On top of a robot's electronics tower stands a rotating camera head. This part closes the tower and carries the head. Positions are from the tower's vertical axis, x across and y fore and aft.

- Four posts with M6 threads in their ends, at x ±148, y ±151 mm.
- The head's foot is bolted through with four M8 on a 138 mm square. An O-ring of 88 mm bore seals it on the upper face.
- A slip ring of 44 mm diameter must pass from below, on the axis.
- Front and rear panels rise past the edges, their inner faces at y ±161 mm. Each edge gets a sponge strip squeezed to 2 mm.
- Side panels end below, with outer faces at x ±160 mm, under a sponge gasket.
- Load: 15 kg of head, 68 N sideways about 200 mm up in a hard stop, and 16 N m about the axis.
- The cameras must not sway. Rain drains over the top.
- 200 a year.

Strength is no issue here; stiffness is. The head stands on a 138 mm square while the posts are about 300 mm apart, so the plate bends between them and any tilt shows in the picture. I use 5 mm plate of 6061-T6. Sheet of 2 mm would bend (5/2)³ = 16 times as much.

A flat plate needs no ribs or bends, so it is cut by laser and powder coated. The outline is 320 × 318 mm: full width over the side panels, and 2 mm short of the front and rear panels for the sponge.

The four post holes are 6.6 mm and the four head holes 9 mm, normal clearance for M6 and M8. The middle hole is 50 mm, which passes the 44 mm slip ring for service from below and stays well inside the 88 mm O-ring. The upper face is otherwise unbroken, so the O-ring seals on plain coated plate and water runs off. All eight screws stand outside the O-ring, where rain could follow them down into the tower, so they are bedded in sealant.

The part in FreeCAD (millimetres):

```python
"""Lid."""

import FreeCAD as App
import Part
from FreeCAD import Vector

CLEAR = {3: 3.4, 4: 4.5, 5: 5.5, 6: 6.6, 8: 9.0}  # ISO 273 medium
SPONGE_GAP = 2
TOWER_HALF = 160
TOWER_LONG = 163
PANEL_T = 2
LID_T = 5
LID_LONG = TOWER_LONG - PANEL_T - SPONGE_GAP
POST = 20
POST_X, POST_Y = TOWER_HALF - PANEL_T - POST / 2, TOWER_LONG - PANEL_T - POST / 2
NECK_BOLT = 69


def grid(xs, ys, z=0):
    return [Vector(x, y, z) for x in xs for y in ys]


def both(value):
    return (-value, value)


def block(x, y, z, radius=0):
    """A block between two values on each axis, with rounded upright corners."""
    solid = Part.makeBox(x[1] - x[0], y[1] - y[0], z[1] - z[0], Vector(x[0], y[0], z[0]))
    if radius:
        upright = [e for e in solid.Edges if e.BoundBox.ZLength > (z[1] - z[0]) / 2]
        solid = solid.makeFillet(radius, upright)
    return solid


def drill(solid, places, d, depth):
    for place in places:
        solid = solid.cut(Part.makeCylinder(d / 2, depth, place - Vector(0, 0, depth)))
    return solid


HERE = Vector(0, 0, 0)
POSTS = grid(both(POST_X), both(POST_Y))
NECK_BOLTS = grid(both(NECK_BOLT), both(NECK_BOLT))

lid = block(both(TOWER_HALF), both(LID_LONG), (-LID_T, 0), 0.5)
lid = drill(lid, POSTS, CLEAR[6], LID_T)
lid = drill(lid, NECK_BOLTS, CLEAR[8], LID_T)
lid = drill(lid, [HERE], 50, LID_T)

result = lid
Part.show(result)
```
